Design the signal socket on the plastic rear cover of a servo motor. Zero is the socket's centre on its flat seat; x runs along the socket, y across, z outward.

- A 10 x 7 mm window in the seat lets the leads through. A gasket 1.5 mm thick and 1.1 mm wide surrounds it.
- Two 2.2 x 9.5 mm pan-head screws at (-8.2, 3) and (8.2, -3) must enter the cover by about 5 mm. Their 4.2 mm heads may not touch the plug.
- Nine contacts stand three by three, 2.8 mm apart in x and 2.6 in y, tips at z 6.95. Each is 8.4 mm long, 1.2 mm in diameter from its solder end to a 1.6 mm collar and 1 mm beyond it. The collar is 0.5 mm thick and starts 3.55 mm from the solder end. Wires are soldered on later.
- The plug's nose fits a 9.6 x 8 mm mouth, with a slot for a key 1 mm wide and 0.7 mm high at x -2, on the mouth's wall at -y. Its M2 screws sit at (-8.2, -3) and (8.2, 3).
- Height limit 14 mm; water jets; 100,000 a year.

Nine contacts must sit tight, sealed and in position. Moulding the body round them does all three, in flame-rated PBT with 30% glass. The floor is 2.4 mm thick and buries each collar, so plugging can't push a contact out.

The floor starts at z 1.15. The solder ends reach z -1.45, so 2.6 mm of each stands free below it and can be reached by an iron while the socket is loose.

A recess 1.15 mm deep takes the 1.5 mm gasket. Once the body is down on its seat, the rubber is squeezed by 0.35 mm, or 23%, whatever the screws' torque.

The body is 23 x 13 x 8 mm. The cover screws seat at z 4.3, which leaves 5.2 mm in the cover and sinks their heads. On the other diagonal, 3 mm holes take brass M2 inserts, since the plug's screws come out often. A low shroud brings the height to 9.2 mm and guards the tips.

The model, in CadQuery:

```python
"""Encoder socket."""

import cadquery as cq

EDGE = 0.3  # broken edges and lead-ins
MOULD_DRAFT = 1
CLEAR = {2: 2.4, 2.5: 2.9, 3: 3.4, 5: 5.5}
SOCKET, SOCKET_R, SOCKET_EDGE_R = (23, 13, 8), 3, 0.6
SHROUD, SHROUD_WALL = (11.6, 10), 1
SIGNAL_SHROUD_H = 1.2
SIGNAL_ROOM, SOCKET_ROOM_R, SOCKET_FLOOR = (10, 7), 1, (3.8, 6.2)
SOCKET_SCREWS, SOCKET_SEAT, SOCKET_HEAD_ROOM = (16.4, 6), 4.3, 4.4
SOCKET_M = 2
INSERT_D = 3
INSERT_DEPTH = 5.5
GASKET_W = 1.1
GASKET_SEAT = 1.15
SIGNAL_PINS = {str(k + 1): (2.8 * (k % 3 - 1), 2.6 * (1 - k // 3)) for k in range(9)}
SIGNAL_SINK = SOCKET_FLOOR[0] - GASKET_SEAT  # taken off the heights in SOCKET_FLOOR and of the contacts, so that the solder cups stand free under the floor
PIN_D, PIN_TAIL, PIN_TIP, PIN_COLLAR = 1, 1.2, 9.6, (1.6, 0.5)  # the collar is moulded into the socket's floor
SOLDER_CUP_D = 1.2
SOCKET_KEY = (-2, 1, 0.7)  # rib that keys the plug: place, width, height


def middle(span):
    return (span[0] + span[1]) / 2


def level(z):
    return cq.Workplane("XY", origin=(0, 0, z))


SOCKET_HOLES = [(side * SOCKET_SCREWS[0] / 2, -side * SOCKET_SCREWS[1] / 2) for side in (-1, 1)]
PLUG_HOLES = [(x, -y) for x, y in SOCKET_HOLES]


def rounded_rect(width, height, radius):
    return cq.Sketch().rect(width, height).vertices().fillet(radius)


def half_section(points):
    """(radius, z) points, to be revolved about z."""
    return cq.Workplane("XZ").polyline(points).close()


def circles(places, diameter, z=0):
    return level(z).pushPoints(places).circle(diameter / 2)


def to_axis(profile):
    return half_section([(0, profile[0][1]), *profile, (0, profile[-1][1])])


def room_outline(margin=0):
    """The room under a socket that its gasket shuts in."""
    return rounded_rect(*[size + 2 * margin for size in SIGNAL_ROOM], SOCKET_ROOM_R + margin)


def contact_set(pins, z=0):
    """The contacts as they stand in the mould, which keeps the melt out of their cups."""
    pin = to_axis(CONTACT_PROFILE).revolve(360, (0, 0, 0), (0, 1, 0))
    return level(z).pushPoints(list(pins.values())).eachpoint(pin.val(), useLocalCoordinates=True)


COLLAR_Z = [middle(SOCKET_FLOOR) + side * PIN_COLLAR[1] / 2 for side in (-1, 1)]
CONTACT_PROFILE = [(SOLDER_CUP_D / 2, PIN_TAIL), (SOLDER_CUP_D / 2, COLLAR_Z[0]), *[(PIN_COLLAR[0] / 2, z) for z in COLLAR_Z], (PIN_D / 2, COLLAR_Z[1]),
                   (PIN_D / 2, PIN_TIP - EDGE), (PIN_D / 2 - EDGE / 2, PIN_TIP)]
contacts = contact_set(SIGNAL_PINS, -SIGNAL_SINK)

top = SOCKET[2] + SIGNAL_SHROUD_H
floor = SOCKET_FLOOR[1] - SIGNAL_SINK
mouth = [size - 2 * SHROUD_WALL for size in SHROUD]

body = (
    level(0)
    .placeSketch(rounded_rect(*SOCKET[:2], SOCKET_R))
    .extrude(SOCKET[2], taper=MOULD_DRAFT)
    .faces(">Z")
    .edges()
    .fillet(SOCKET_EDGE_R)
)
shroud = (
    level(SOCKET[2])
    .placeSketch(rounded_rect(*SHROUD, SOCKET_ROOM_R + SHROUD_WALL))
    .extrude(top - SOCKET[2], taper=MOULD_DRAFT)
)
cavity = (
    level(top)
    .placeSketch(rounded_rect(*mouth, SOCKET_ROOM_R))
    .extrude(floor - top, taper=MOULD_DRAFT)
)
key = (
    level(floor)
    .center(SOCKET_KEY[0], -mouth[1] / 2)
    .rect(SOCKET_KEY[1], 2 * SOCKET_KEY[2])
    .extrude(top - floor, taper=MOULD_DRAFT)
)
gasket_room = level(0).placeSketch(room_outline(GASKET_W + EDGE)).extrude(GASKET_SEAT)

housing = (
    body.union(shroud)
    .cut(cavity)
    .union(key)
    .cut(gasket_room)
    .cut(circles(SOCKET_HOLES, CLEAR[SOCKET_M]).extrude(SOCKET_SEAT, taper=MOULD_DRAFT))
    .cut(circles(SOCKET_HOLES, SOCKET_HEAD_ROOM, SOCKET[2]).extrude(SOCKET_SEAT - SOCKET[2], taper=MOULD_DRAFT / 2))
    .cut(circles(PLUG_HOLES, INSERT_D, SOCKET[2]).extrude(-INSERT_DEPTH))
    .cut(contacts)
)

result = housing
```
